We need the motor pinion for a toy car's open gear drive, 50,000 a year. Take the front face of the motor's can as datum, outward positive.

The motor has a boss 6.1 mm across that stands 1.6 mm out, and a plain 2 mm shaft that ends at 9 mm with a 0.3 mm chamfer. The mating gear has 48 teeth, module 0.5, 20 degrees, shift -0.3 and a tip radius of 12.55 mm. It lies between 7.85 and 9.85 mm and floats 0.35 mm each way. Centres are 14.6 mm nominal, 14.45 at the closest. The ratio is 4.8.

During assembly the gear slides into mesh from the outer end, in the hands of a child. The pinion is also pushed on by hand. The motor stalls at 6.4 N mm. A wheel turns 15 mm out. No grease. Our supplier makes teeth up to 8 mm long.

A ratio of 4.8 against 48 teeth means 10 teeth, here with a shift of +0.3. The gaps are 0.2 mm deeper than standard to take the gear's long teeth; its tips clear the bottom by 0.22 mm at nominal centres and still by 0.07 mm at the closest.

It is moulded in acetal. The teeth stay parallel over the full 8 mm that the supplier allows, and a plain 3.9 mm collar makes up the other 1.5 mm toward the motor. With 0.3 mm of air to the boss, the teeth run from 3.4 to 11.4 mm, past the gear on both sides at either end of its float. Their outer ends are chamfered by 0.3 mm so that the gear finds its way in.

A 2.5 mm land at the end of the shaft does the gripping, close to the gear, and a guide keeps the rest straight. The wall under the tooth gaps is about 0.8 mm.

CAD program (FreeCAD, mm):

```python
"""Pinion. Its teeth are chamfered at the outer end, where the wheel slides into mesh.

z = 0 is the collar's end, 1.9 mm out from the front face of the motor's can; z points outward.
"""

import math
import FreeCAD as App
import Part
from FreeCAD import Vector

AXLE_D, AXLE_CHAMFER = 2, 0.3
DRAFT = 0.6
SLOPE = math.tan(math.radians(DRAFT))
BORE_D, BORE_CHAMFER = AXLE_D - 0.05, 0.3  # the pinion grips the plain 2 mm shaft on a short land, and goes on with under 100 N
GUIDE_D = AXLE_D + 0.02  # the rest of the bore only keeps it square
PINION_LAND = 2.5
MODULE, PRESSURE_ANGLE, SHIFT = 0.5, 20, 0.3
PINION_TEETH = 10
DEEPER, UNDERCUT = 0.2, 0.05  # longer wheel teeth in deeper pinion gaps: the contact ratio is 1.4 from 14.45 to 14.7 centres, and 1 at 14.95
BACKLASH, ROOT_R = 0.03, 0.18
PINION_L = 9.5
PINION_CHAMFER = 0.3
COLLAR_D, COLLAR_L = 3.9, 1.5  # undrafted teeth leave the mould only up to 8 long, so the pinion starts with a collar
BOSS_H = 1.6
SHAFT_OUT = 9
PINION_GAP = 0.3  # to the motor's boss
SIDES = (-1, 1)


def polar(radius, degrees):
    return Vector(radius * math.cos(math.radians(degrees)), radius * math.sin(math.radians(degrees)), 0)


def turned(corners):
    """A solid with a section through corners (radius, z), revolved about z."""
    points = [Vector(r, 0, z) for r, z in corners]
    section = Part.Face(Part.makePolygon(points + points[:1]))
    return section.revolve(Vector(0, 0, 0), Vector(0, 0, 1), 360)


def guide(land, mouth):
    """Corners of a bore, from its land at the first height, through the drafted guide, to the lead-in at its mouth."""
    way, wide = math.copysign(1, mouth - land), GUIDE_D / 2 + abs(mouth - land) * SLOPE
    return [(BORE_D / 2, land), (GUIDE_D / 2, land + way * BORE_CHAMFER), (wide, mouth - way * BORE_CHAMFER), (BORE_D / 2 + BORE_CHAMFER, mouth)]


def tip_radius(teeth, shift):
    return MODULE * (teeth / 2 + 1 + shift)


def spur(teeth, shift, deeper=0):
    """The face of an involute spur gear with a tooth on +x. Inside the base circle its flanks are undercut."""
    pitch, alpha = MODULE * teeth / 2, math.radians(PRESSURE_ANGLE)
    base, tip, root = pitch * math.cos(alpha), tip_radius(teeth, shift), pitch - MODULE * (1.25 - shift) - deeper
    thick = MODULE * (math.pi / 2 + 2 * shift * math.tan(alpha)) - BACKLASH

    def half(radius):
        roll = math.acos(min(base / radius, 1))
        return math.degrees(thick / 2 / pitch + math.tan(alpha) - alpha - math.tan(roll) + roll)

    foot, step = root + ROOT_R, 360 / teeth
    start = max(base, foot)
    waist = half(start) - (math.degrees(UNDERCUT / foot) if start > foot else 0)
    radii = [start + (tip - start) * (k / 4) ** 1.5 for k in range(5)]
    edges = []
    for turn in (k * step for k in range(teeth)):
        for way in SIDES:
            flank = Part.BSplineCurve()
            flank.interpolate([polar(r, turn + way * half(r)) for r in radii])
            edges.append(flank.toShape())
            if start > foot:
                edges.append(Part.LineSegment(polar(foot, turn + way * waist), polar(start, turn + way * half(start))).toShape())
        edges.append(Part.Arc(polar(tip, turn - half(tip)), polar(tip, turn), polar(tip, turn + half(tip))).toShape())
        edges.append(Part.Arc(polar(foot, turn + waist), polar(root, turn + step / 2), polar(foot, turn + step - waist)).toShape())
    return Part.Face(Part.Wire(Part.sortEdges(edges)[0]))


def pinion_guide():
    """The pinion's bore as far as its land, which grips the end of the motor's shaft."""
    land = SHAFT_OUT - AXLE_CHAMFER - BOSS_H - PINION_GAP - PINION_LAND
    return [(0, 0), *guide(land, 0)[::-1]]


tip = tip_radius(PINION_TEETH, SHIFT)
pinion = spur(PINION_TEETH, SHIFT, deeper=DEEPER).translated(Vector(0, 0, COLLAR_L)).extrude(Vector(0, 0, PINION_L - COLLAR_L))
pinion = pinion.fuse(Part.makeCylinder(COLLAR_D / 2, COLLAR_L)).removeSplitter()
pinion = pinion.cut(turned([(tip - PINION_CHAMFER, PINION_L), (tip + PINION_CHAMFER, PINION_L), (tip + PINION_CHAMFER, PINION_L - 2 * PINION_CHAMFER)]))
pinion = pinion.cut(turned([*pinion_guide(), (BORE_D / 2, PINION_L), (0, PINION_L)]))

result = pinion.removeSplitter()
Part.show(result)
```
